- What it does: guides and holds the idler that tensions a pump's belt.
- Datum: midway between two upright 25 mm square steel posts, at the idler's height. The posts' centres are 145 mm to the left and right, and their rear faces lie in one plane.
- Idler: sits on an M8 bolt that clamps it at any point from 100 mm left to 10 mm right of the datum. The belt runs 34.5 mm behind the posts' faces.
- In front, a 16 mm thick slide on the same bolt is drawn along by a jack screw.
- Guard: a sheet 12.5 mm behind the posts' faces has a slot 24 mm high, from 132 mm left to 2 mm right of the pump's axis, which is 20 mm right of the datum. The part should cover it.
- Belt load: up to 250 N on the idler.
- Oily dust, vibration. 30 a year.

The idler has to travel 110 mm and then stand still, so the part is a bar with a long slot. It is laser-cut from 8 mm S235 and welded across the two posts. At 290 mm long it ends on their centre lines and laps each by 12.5 mm, which leaves room for a weld on the post's face.

The slot is 9 mm wide for the M8 bolt and 119 mm long: the travel plus one bolt's clearance. The bar is 28 mm high and overlaps the guard's opening by 2 mm above and below. Its rear face ends 4.5 mm from the guard, too close for a finger. The bar's own slot, beside the slide, would admit a finger: the belt runs less than 35 mm behind it, and ISO 13857 asks for 80 mm behind a slot 9 mm wide. So a loose steel strip of 240 x 28 x 1.5 mm with a 9 mm hole in its middle goes on the bolt, which clamps it against the bar's rear face, flush with the bar's edges. It reaches 120 mm to each side, and the slot's far end is never more than 114.5 mm from the bolt. It is higher than the guard's 24 mm opening, so if a finger pushes it back, the guard stops it after 3 mm. On the left the strip slides past the bar's end, so the weld there stays below the bar's rear face.

The strip moves with the idler, and I ask the idler's designer for it, and for a spacer of 15 mm behind it in place of 16.5 mm. The pump must not run without the strip. The model below is the bar, which is welded in alone.

The belt pulls 30.5 mm behind the bar's middle, so 250 N makes 7.6 Nm. Beside the slot two strips of 9.5 x 8 mm remain, with 203 mm³ together: 38 MPa, even if one end took it all.

The part in FreeCAD (millimetres):

```python
"""Idler plate."""

import FreeCAD as App
import Part
from FreeCAD import Vector

X, Y = Vector(1, 0, 0), Vector(0, 1, 0)
CLEAR = {3: 3.4, 4: 4.5, 5: 5.5, 6: 6.6, 8: 9, 10: 11}  # clearance holes; a tapped hole has its thread's size
TOWER_X = 125
SHELF_POSTS = [(-165, 325), (TOWER_X, 325), (TOWER_X, 227)]
PUMP_STROKE = (-120, -10)
IDLER_PLATE = (290, 8, 28)


def block(xs, ys, zs, r, about):
    """A box between limits, with the edges along the axis about rounded by r."""
    size = [abs(b - a) for a, b in (xs, ys, zs)]
    box = Part.makeBox(*size, Vector(min(xs), min(ys), min(zs)))
    edges = [e for e in box.Edges if abs(e.tangentAt(e.FirstParameter).dot(about)) > 0.99]
    return box.makeFillet(r, edges)


def span(size, middle=0):
    return middle - size / 2, middle + size / 2


def slot(length, width, place, depth):
    """A round-ended slot along the x axis about place, depth to either side along y."""
    r = width / 2
    c = length / 2 - r
    base = place - Y * depth
    top, bottom = Vector(0, 0, r), Vector(0, 0, -r)
    left, right = base - X * c, base + X * c
    wire = Part.Wire([
        Part.LineSegment(left + top, right + top).toShape(),
        Part.Arc(right + top, right + X * r, right + bottom).toShape(),
        Part.LineSegment(right + bottom, left + bottom).toShape(),
        Part.Arc(left + bottom, left - X * r, left + top).toShape(),
    ])
    return Part.Face(wire).extrude(Y * (2 * depth))


def make_idler_plate(start, end):
    """About the middle of its front face, whose ends are welded to the posts; y runs rearward. The slot takes a bolt from start to end; a loose strip on that bolt covers it."""
    length, t, height = IDLER_PLATE
    plate = block(span(length), (0, t), span(height), 3, Y)
    return plate.cut(slot(end - start + CLEAR[8], CLEAR[8], Vector((start + end) / 2, 0, 0), t))


PUMP_PLATE_X = (SHELF_POSTS[0][0] + SHELF_POSTS[1][0]) / 2
PUMP_SLOT = [x - PUMP_PLATE_X for x in PUMP_STROKE]

result = make_idler_plate(*PUMP_SLOT)
Part.show(result)
```
